Each side brush hangs from an upright spindle, driven by a belt above. Heights are from the floor. The spindle turns in a plastic tower from 8.8 to 28.3 mm, whose bore tapers from 4.78 mm at the top to 4.30 mm at the bottom. The shell's ceiling is at 34.9 mm. The belt is square silicone, 1.2 mm, centred at 32.45 mm. It comes from a pulley of 7 mm pitch diameter at 232 rpm, and the brush should turn at half that. The brush pushes on from below: its hexagonal socket runs from 4.6 to 8.0 mm, 3.52 mm across flats, with crush ribs that narrow it to 3.1. The belt slips at 4.5 mN m. Users pull brushes off to clear hair. 400,000 a year; no separate bearings, please.

With no separate bearings, the spindle has to run directly in the tower, so I choose acetal for its low friction. Pulley, shank and hexagon are one moulding and nothing can work loose.

Half speed asks for a pitch diameter of 14 mm. Flanges of 15.6 mm keep the belt in, and two slides form the groove. The shank starts at 4.6 mm and tapers at 0.7° a side, parallel to the bore, so it leaves the mould easily yet keeps 0.09 mm of play a side along all 19.5 mm. That length holds it upright against the belt's pull, 4 mm above the tower.

Below, a hexagon 3.4 mm across flats drives the brush and lets it pull off. The top ends at 34.5 mm, 0.4 mm under the ceiling, which keeps the spindle from lifting out. A 12 mm deep core hole and a thin web with three ribs keep the pulley and the upper shank from sinking. Below the hole, from 22.5 mm down to the hexagon at 8.2 mm, the shank stays solid, 4.5 to 4.1 mm thick, and can still sink or hold voids. It must be fed through a gate at the hexagon's end, as the 1.1 mm wall round the hole freezes too early to feed it from above. It also needs a long holding pressure in the mould, and the first mouldings must be measured there, as any sink adds to the play.

The model, in FreeCAD:

```python
"""Brush spindle. Pulley, shank and the brush's hexagon in one; it drops into its tower, and the shell keeps it there."""

from math import cos, radians, sin, tan

import FreeCAD as App
import Part
from FreeCAD import Vector

WALL = 1.6
DRAFT, FINE = 1.0, 0.7
DECK_Z = 36.5
CEILING_Z = DECK_Z - WALL
TOWER_Z = 28.3


def polar(r, angle, about=(0, 0)):
    return about[0] + r * cos(radians(angle)), about[1] + r * sin(radians(angle))


BELT = 1.2
BELT_Z = 32.45
LARGE_PULLEY = 14.0
GROOVE_Z, RIM_T = (BELT_Z - BELT / 2 - 0.15, BELT_Z + BELT / 2 + 0.15), 0.8
SPINDLE_D, SPINDLE_Z, HEX_AF, HEX_Z = 4.6, CEILING_Z - 0.4, 3.4, (4.6, 8.2)
PULLEY_Z = TOWER_Z + 0.15


def disc(d, z0, z1, draft=DRAFT):
    """A disc drawn from z0 down to z1, narrowing toward z1 by the draft."""
    height = z0 - z1
    return Part.makeCone(d / 2, d / 2 - height * tan(radians(draft)), height, Vector(0, 0, z0), Vector(0, 0, -1))


def hexagon(across_flats, z0, z1):
    r = across_flats / 2 / cos(radians(30))
    corners = [Vector(*polar(r, 60 * i), z0) for i in range(6)]
    return Part.Face(Part.makePolygon(corners + corners[:1])).extrude(Vector(0, 0, z1 - z0))


def spun(*profile):
    """A profile of (r, z) revolved about z."""
    points = [Vector(r, 0, z) for r, z in profile]
    face = Part.Face(Part.makePolygon(points + points[:1]))
    return face.revolve(Vector(0, 0, 0), Vector(0, 0, 1), 360)


def groove(pitch_d):
    """The profile of a pulley from the top of its lower flange to the top of its upper one."""
    root, (low, high) = (pitch_d - BELT) / 2, GROOVE_Z
    return [(root + 1.4, low), (root, low + 0.05), (root, high - 0.05), (root + 1.4, high), (root + 1.4, high + RIM_T)]


low, high, web = GROOVE_Z[0] - RIM_T, GROOVE_Z[1] + RIM_T, 0.6
flange, rim = (LARGE_PULLEY - BELT) / 2 + 1.4, (LARGE_PULLEY - BELT) / 2 - 1.2
pulley = spun((0, PULLEY_Z), (3.0, PULLEY_Z), (3.05, BELT_Z - web), (rim - 0.05, BELT_Z - web), (rim, low), (flange, low), *groove(LARGE_PULLEY),
              (rim, high), (rim - 0.05, BELT_Z + web), (3.05, BELT_Z + web), (3.0, SPINDLE_Z), (0, SPINDLE_Z))
rib = Part.makeBox(3.2, 1.0, high - BELT_Z - web, Vector(4.1 - 3.2 / 2, -1.0 / 2, BELT_Z + web))
ribs = [rib.rotated(Vector(0, 0, 0), Vector(0, 0, 1), a) for a in (0, 120, 240)]
shank = disc(SPINDLE_D, PULLEY_Z, HEX_Z[1], FINE)
spindle = pulley.multiFuse(ribs + [shank, hexagon(HEX_AF, *HEX_Z)])
spindle = spindle.cut(disc(2.6, SPINDLE_Z, SPINDLE_Z - 12))

result = spindle.removeSplitter()
Part.show(result)
```
